Each drive wheel of a mobile robot rides on a carrier that slides along two vertical shafts 90 mm apart, and this part locates both shafts at one end: on the base plate below, or turned over under a deck above. Each shaft has an 8 mm end, 9.5 mm long, below a 12 mm shoulder that must rest 10 mm from the plate, where a 24 mm rubber buffer or coil spring also seats; the plate has a 5.5 mm hole on each axis. At the bottom the carrier's leg, 50 mm wide and 28 thick, passes between the shafts, centred on their line, and the wheel's brake starts 17 mm outboard of it; there is room for 70 mm each way along the line, each shaft end pushes sideways with up to 150 N, and 100 parts are needed a year.

If the shaft spacing differs between top and bottom, the carrier binds. So I mill the block from 6061 and bore both 8 mm holes in one clamping, and the same block serves all four places.

It is 12 mm thick. A 24.5 mm counterbore, 2 mm deep, leaves the shoulder's seat 10 mm from the plate and keeps the buffer or spring centred. The shaft's shoulder clamps the block when a screw draws the shaft down through the plate, so the block needs no screws of its own.

The notch for the leg is 56 mm wide and reaches 17 mm inboard of the shaft line, which leaves 3 mm on each side and behind. The outboard face stops at 16 mm, 1 mm short of the brake. Behind the notch a bridge 15 mm wide joins the two ends. The 5 mm inside corners suit an ordinary end mill. Bearing stress in a hole is about 150/(8 × 9.5) = 2 MPa.

The model, in CadQuery:

```python
"""Guide block. It sets the two guides of one wheel; the notch passes the carrier's leg."""

import cadquery as cq

GUIDE_Y = 45
SPIGOT_D = 8
BLOCK_T, BLOCK_BACK, BLOCK_FRONT, BLOCK_Y, BLOCK_R = 12, -32, 16, 62, 5
NOTCH_X = -17
NOTCH_Y = 28
SEAT_D, SEAT_DEPTH = 24.5, 2

half = [(NOTCH_X, NOTCH_Y), (BLOCK_FRONT, NOTCH_Y), (BLOCK_FRONT, BLOCK_Y), (BLOCK_BACK, BLOCK_Y)]
outline = half + [(x, -y) for x, y in half[::-1]]

block = (
    cq.Workplane("XY")
    .polyline(outline)
    .close()
    .extrude(BLOCK_T)
    .edges("|Z")
    .fillet(BLOCK_R)
    .faces(">Z")
    .workplane(origin=(0, 0, BLOCK_T))
    .pushPoints([(0, GUIDE_Y), (0, -GUIDE_Y)])
    .cboreHole(SPIGOT_D, SEAT_D, SEAT_DEPTH)
)
# lead-in at the top of each spigot hole
block = block.edges(cq.selectors.RadiusNthSelector(0)).edges(">Z").chamfer(0.3)

result = block
```
